Between the eight valves and two end plates of a pneumatic terminal, aluminium faces close metal to metal, and a seal must keep seven air spaces apart at up to 8 bar. It lies in a groove 1.1 mm deep, 1.6 mm wide at its mouth and 1.4 mm at its floor, whose middle line, in x from the valve's fitting side and z from the panel, frames x 7.2–32.8 by z 19–64 with cross lines every 9 mm, x 39.2–49.8 by z 16.4–37.3, and a cell with corners at (12.2, 3.2), (49.8, 3.2), (49.8, 16.4), (39.2, 16.4), (39.2, 73.8), (32.8, 73.8), (32.8, 19) and (12.2, 19), all rounded at 2 mm. A terminal has nine such joints, which makes 180,000 seals a year, and they meet oil mist and -5 to 50 °C.

Seven spaces have to be sealed in one joint that still closes metal to metal. One moulded net of beads does this. Neighbouring spaces share a bead, and a fitter handles one piece instead of seven rings.

The bead is 1.5 mm high in a groove 1.1 mm deep, so closing the faces squeezes it by 0.4 mm, or 27%. Its height sets the squeeze, not the bolts' torque.

Rubber changes shape but hardly volume, so it needs room beside it. The bead is 1 mm wide, with a section of about 1.36 mm², and fills 82% of the groove's 1.65 mm².

Its edges are rounded at 0.4 mm. This leaves a crown 0.2 mm wide, which begins to seal under little force.

It is compression-moulded in nitrile, which stands oil mist. The flat net parts at half its height, so the mould needs no slides.

CAD program (CadQuery, mm):

```python
"""Stack gasket, lying flat: x is the brief's x, y is the brief's z, and z is measured from half the bead's height."""

import cadquery as cq

STACK_BEAD = (1, 1.5)
BEAD_R = 0.4
NOTCH = 41
CHAMBER_MID = 41.5
CHAMBER_PITCH = 9
CHAMBER_END = 31
LAND = 1.8  # from a window's edge to the middle of the gasket's bead
CHAMBER_FROM = {3: 9, 2: 9, 1: 11.5, 4: 9, 5: 13}  # galleries 1 and 5 keep clear of the ports' drillings
SEAL_Z = [CHAMBER_MID + (n - 2.5) * CHAMBER_PITCH for n in range(6)]  # the middles of the webs
PILOT_SUPPLY, PILOT_EXHAUST = (14, 48, 5, 14.6), (NOTCH, 48, 18.2, 35.5)  # galleries 12/14 and 82/84
CHANNEL = (CHAMBER_END + 2 * LAND, NOTCH - 2 * LAND, 10, 72)


def grown(span, by):
    return span[0] - by, span[1] + by, span[2] - by, span[3] + by


def rounded(corners, radius, grow):
    """The polygon's outline with rounded corners, grown."""
    wire = cq.Wire.makePolygon([cq.Vector(x, y, 0) for x, y in corners], close=True)
    return wire.fillet2D(radius, wire.Vertices()).offset2D(grow)[0]


def stack_beads(width):
    """The stack gasket rings each of the spool's five chambers, the pilot exhaust, and the pilot supply with its channel."""
    left, right, (x0, x1, z0, z1), (x2, x3, _, top) = CHAMBER_FROM[3] - LAND, CHAMBER_END + LAND, grown(PILOT_SUPPLY, LAND), grown(CHANNEL, LAND)
    exhaust = grown(PILOT_EXHAUST, LAND)
    spans = [(left, right, low, high) for low, high in zip(SEAL_Z, SEAL_Z[1:])] + [exhaust]
    cells = [[(a, c), (b, c), (b, d), (a, d)] for a, b, c, d in spans] + [[(x0, z0), (x1, z0), (x1, z1), (x3, z1), (x3, top), (x2, top), (x2, SEAL_Z[0]), (x0, SEAL_Z[0])]]
    outline = [
        (x0, z0), (x1, z0), (x1, exhaust[3]), (x3, exhaust[3]), (x3, top),
        (x2, top), (x2, SEAL_Z[-1]), (left, SEAL_Z[-1]), (left, SEAL_Z[0]), (x0, SEAL_Z[0]),
    ]
    return [rounded(outline, 2, width / 2)] + [rounded(cell, 2, -width / 2) for cell in cells]


result = (
    cq.Workplane("XY")
    .newObject(stack_beads(STACK_BEAD[0]))
    .toPending()
    .extrude(STACK_BEAD[1])
    .translate((0, 0, -STACK_BEAD[1] / 2))
    .faces("|Z")
    .edges()
    .fillet(BEAD_R)
)
```
